- Carries the spray pump of a drone on two rails under the tank.
- Datum: midway between the rails, at the machine's centre; X along the rails, Y across.
- Rails: 12 mm tubes at Y ±35, with 3.4 mm upright holes at X = -28 and 56 for M3 bolts. The part rests on top of them.
- Pump: a body 50 mm square, centred at X = -8, Y = 0, standing upright. It has four M4 threads in its underside on a 34 mm square, reached from below.
- A pressure switch on the pump overhangs to X = 61, 20 mm above the pump's base.
- Load: 0.5 kg of pump at 2 g, about 10 N, with its vibration.
- Drips of crop chemicals, rinsing water. Every gram flies.
- 150 a year.

The rails already carry the load, so all that's missing is a flat bridge with eight holes. That is a laser-cut sheet with no bends.

I use 2 mm aluminium 6061, anodised against the drips. Ten newtons over a 70 mm span would allow thinner sheet, but a thin plate would drum with the pump.

The outline is 100 × 82 mm with 5 mm corners. It runs from X = -36 to 64, which leaves 8 mm beyond each pair of bolts, and it covers the full width of both rails. The holes are 3.4 mm for the rail bolts and 4.5 mm for the pump's screws, whose heads hang between the rails.

Under the switch nothing rests on the plate, so a window of 30 × 46 mm takes out 7 g. A 10 mm web remains between the window and the pump. Tumbling removes the cut edges' burr before anodising.

The model, in CadQuery:

```python
"""Pump plate."""

import cadquery as cq

CLEAR = {3: 3.4, 4: 4.5, 5: 5.5, 6: 6.6}  # clearance holes
PLATE_T = 2
RAIL_D = 12
RAIL_Y = 35
PUMP_X, PUMP_PLATE, PUMP_BOLTS, PUMP_FEET = -8, (-36, 64), (-28, 56), 17
PUMP_WINDOW_X = 42
PUMP_WINDOW = (30, 46, 8)

window = (
    cq.Workplane("XY", origin=(PUMP_WINDOW_X, 0, 0))
    .rect(PUMP_WINDOW[0], PUMP_WINDOW[1])
    .extrude(PLATE_T)
    .edges("|Z")
    .fillet(PUMP_WINDOW[2])
)

result = (
    cq.Workplane("XY", origin=(sum(PUMP_PLATE) / 2, 0, 0))
    .rect(PUMP_PLATE[1] - PUMP_PLATE[0], 2 * RAIL_Y + RAIL_D)
    .extrude(PLATE_T)
    .edges("|Z")
    .fillet(5)
    .cut(window)
    .copyWorkplane(cq.Workplane("XY", origin=(0, 0, PLATE_T)))
    .pushPoints([(x, y) for x in PUMP_BOLTS for y in (-RAIL_Y, RAIL_Y)])
    .hole(CLEAR[3])
    .copyWorkplane(cq.Workplane("XY", origin=(PUMP_X, 0, PLATE_T)))
    .rarray(2 * PUMP_FEET, 2 * PUMP_FEET, 2, 2)
    .hole(CLEAR[4])
)
```
